Each of four drive motors hangs under a robot's flat chassis on one of these. Measured from the point where the shaft leaves the gearbox face, the chassis is 44 mm up, with four M3 holes 14 mm fore and aft, 8 and 18 mm inboard; the gearbox is 37 mm across, centred 7 mm above the shaft, with six M3 threads, 4 mm deep, on a 31 mm circle starting level with that centre. A 12 mm bush stands 6 mm out of the face and a 15 mm coupling begins 6.5 mm out; the motor must drop out downward with the coupling on, and the wheel's centre, 32.5 mm out, may briefly carry 65 N, the whole robot and a hand, indoors, at 200 brackets a year.

One wheel carrying everything bends the bracket with 65 × 32.5 = 2.1 N m. A laser-cut, once-folded angle of 2 mm S235 takes it. Across the two upper motor holes, 35.2 mm of width is left, so the stress is 2,112 / 23.5 = 90 MPa, against a yield of 235. Aluminium of the same thickness would let the wheel lean three times as far.

The web is 42 mm wide and rounded about the gearbox. A 12.3 mm slot runs from the shaft out through the bottom, so the bush slides down and the coupling passes outside the sheet.

I use only the upper four motor threads, because holes for the lower two would break into the slot. An M3x5 through 2 mm of sheet enters the gearbox by 3 mm, 1 mm short of the thread's end.

The foot turns inward over the motor and has four 3.4 mm holes. The bracket is painted against rust.

CAD program (build123d, mm):

```python
"""Motor bracket. The origin is where the shaft leaves the gearbox face; +Y is up and +Z points outboard."""

import math
from build123d import *

SIDES = (1, -1)
AFT = (0, 1, 0)  # points up on this part
UNDER_TOP = (Align.CENTER, Align.CENTER, Align.MAX)
M3_CLEAR = 3.4
SLIP = 0.3
SHEET, BEND_R = 2, 2
WHEEL_R = 40
MOTOR_OFFSET = 7
MOTOR_PCD = 31
BUSH_D = 12
MOTOR_SCREW_ANGLES = (0, 60, 120, 180)
CHASSIS_Z = 84
BRACKET_W, BRACKET_FOOT, BRACKET_HOLE_IN, BRACKET_HOLE_Y = 42, 24, (8, 18), 14


def polar(radius, angle):
    return radius * math.cos(math.radians(angle)), radius * math.sin(math.radians(angle))


def aim(point, way):
    """A place whose +Z points along way."""
    return Plane(origin=point, z_dir=way).location


def outline(*corners):
    """A face through corners (x, y) or (x, y, radius)."""
    face = Face(Wire.make_polygon([(c[0], c[1], 0) for c in corners]))
    for x, y, radius in (c for c in corners if len(c) == 3):
        face = face.fillet_2d(radius, [face.vertices().sort_by_distance((x, y, 0))[0]])
    return face if face.normal_at().Z > 0 else -face


MOTOR_HOLES = [(x, MOTOR_OFFSET + y) for x, y in (polar(MOTOR_PCD / 2, 60 * k) for k in range(6))]
MOTOR_SCREWS = [MOTOR_HOLES[angle // 60] for angle in MOTOR_SCREW_ANGLES]


def angle_section(top, bottom, leg):
    """An L of sheet in a YZ plane: the web lies on z = 0 from bottom to top, where the leg turns toward -Z."""
    inner = top - math.copysign(SHEET, top - bottom)
    return outline((bottom, 0), (inner, 0, BEND_R), (inner, -leg), (top, -leg), (top, SHEET, BEND_R + SHEET), (bottom, SHEET))


BRACKET_TOP = CHASSIS_Z - WHEEL_R


def bracket_face(top):
    """The motor bracket's web, drawn up to top; the motor drops out of its slot with the coupling on."""
    with BuildSketch() as face:
        with Locations((0, MOTOR_OFFSET)):
            Circle(BRACKET_W / 2)
            Rectangle(BRACKET_W, top - MOTOR_OFFSET, align=(Align.CENTER, Align.MIN))
        with Locations((0, -BRACKET_W / 2)):
            SlotCenterToCenter(BRACKET_W, BUSH_D + SLIP, rotation=90, mode=Mode.SUBTRACT)
        with Locations(*MOTOR_SCREWS):
            Circle(M3_CLEAR / 2, mode=Mode.SUBTRACT)
    return face.sketch


section, face = Plane.YZ * angle_section(BRACKET_TOP, -BRACKET_W, BRACKET_FOOT), bracket_face(BRACKET_TOP + 1)
with BuildPart() as bracket:
    extrude(section, BRACKET_W, both=True)
    extrude(face, BRACKET_W, both=True, mode=Mode.INTERSECT)
    with Locations(*[aim((j * BRACKET_HOLE_Y, BRACKET_TOP, -inward), AFT) for inward in BRACKET_HOLE_IN for j in SIDES]):
        Cylinder(M3_CLEAR / 2, SHEET, align=UNDER_TOP, mode=Mode.SUBTRACT)

result = bracket.part
```
